A small servo motor drives a glue mixer at 3,000 rpm, and this part links the two shafts. Starting at the servo's face, its 8 mm shaft sticks out 25 mm, with a flat 1 mm deep from 4 mm to the end. In line with it comes a 6 mm mixer shaft that ends at 27 mm in a tongue, 3 mm thick and 5 mm long. Both turn inside a 15 mm bore that reaches from 6 to 32.5 mm. The servo is lowered on as a unit, and nobody can reach the joint afterwards. Peak torque is 0.95 N m. One per machine, 60 a year.

Since the joint closes out of sight, one end must be fixed beforehand and the other must simply drop on. The servo end is a bore of 8.03 mm, 17.5 mm deep, with an M3 set screw on the shaft's flat. The mixer end is a slot, 3.1 mm wide and 5.2 mm deep, that drops over the tongue. The slot is 0.2 mm deeper than the tongue, but that is not the play endways: the shoulders at the tongue's root, 32 mm from the servo's face, meet the coupling's end first. So push the coupling home on the servo's shaft before tightening the set screw. Its end then stands at 25 + 6.5 = 31.5 mm, and the 0.5 mm left keeps the servo from pressing on the mixer's bearing.

At peak torque the tongue's corners, 5.2 mm apart, carry about 0.95 / 0.0052 = 183 N, little for steel.

The 15 mm bore sets the outside: 14 mm turns with half a millimetre all round, and the set screw must not stand proud, so it is only 4 mm long. A floor of 1.3 mm stays between slot and bore. I turn it from 303, which cuts cleanly, and then mill the slot.

CAD program (build123d, mm):

```python
"""Mixer coupling. z = 0 is its mixer end, 31.5 mm from the servo's face, and z runs towards the servo."""

import math
from build123d import *

X = Vector(1, 0, 0)
Z = Vector(0, 0, 1)
CUT = Mode.SUBTRACT
EDGE = 0.4
SERVO_SHAFT = (8, 25)
MIXER_TANG = (3, 5)
MIXER_COUPLING = [(14, 24)], [(0, 6.5), (SERVO_SHAFT[0] + 0.03, 17.5)]


def place(origin, z=Z, x=None):
    return Location(Plane(origin, x_dir=x, z_dir=z))


def both(size):
    return -size / 2, size / 2


def block(x, y, z, mode=Mode.ADD):
    """A box between two values on each axis."""
    with Locations((sum(x) / 2, sum(y) / 2, sum(z) / 2)):
        Box(abs(x[1] - x[0]), abs(y[1] - y[0]), abs(z[1] - z[0]), mode=mode)


def rod(d, length, start=(0, 0, 0), way=Z, mode=Mode.ADD):
    with Locations(place(start, way)):
        Cylinder(d / 2, length, align=(Align.CENTER, Align.CENTER, Align.MIN), mode=mode)


def hole(d, depth, start=(0, 0, 0), way=Z):
    rod(d, depth, start, way, CUT)


def span(turned):
    return sum(step[-1] for step in turned[0])


def contour(steps, inside=False):
    """(radius, z) along a stack of diameters. Ends and shoulders get a lead-in; the flanks of grooves stay square."""
    z, points, sign = 0, [], -1 if inside else 1
    ends = [(s[0], s[-2]) for s in steps]
    groove = [0 < k < len(steps) - 1 and steps[k][-1] <= 3 and sign * ends[k - 1][1] > sign * ends[k][0] < sign * ends[k + 1][0] for k in range(len(steps))]
    for k, (first, last) in enumerate(ends):
        for d, at, way, j in ((first, z, 1, k - 1), (last, z + steps[k][-1], -1, k + 1)):
            proud = not 0 <= j < len(steps) or sign * (d - ends[j][way > 0]) > 2.4 * EDGE and not groove[j] and ends[j][0] > 0
            lead = [(d / 2 - sign * EDGE, at), (d / 2, at + way * EDGE)][::way] if proud and d and first == last else [(d / 2, at)]
            points += [p for p in lead if not points or math.dist(p, points[-1]) > 1e-6]
        z += steps[k][-1]
    return points


def turn(turned, mode=Mode.ADD):
    outside, inside = turned
    with BuildSketch(Plane.XZ) as half:
        Polygon(*contour(outside), *(contour(inside, True) or [(0, 0), (0, span(turned))])[::-1], align=None)
    revolve(half.sketch, Axis.Z, mode=mode)


with BuildPart() as coupling:
    turn(MIXER_COUPLING)
    block(both(14), both(MIXER_TANG[0] + 0.1), (0, MIXER_TANG[1] + 0.2), CUT)
    hole(3, 7, (7, 0, 16), -X)

result = coupling.part
```
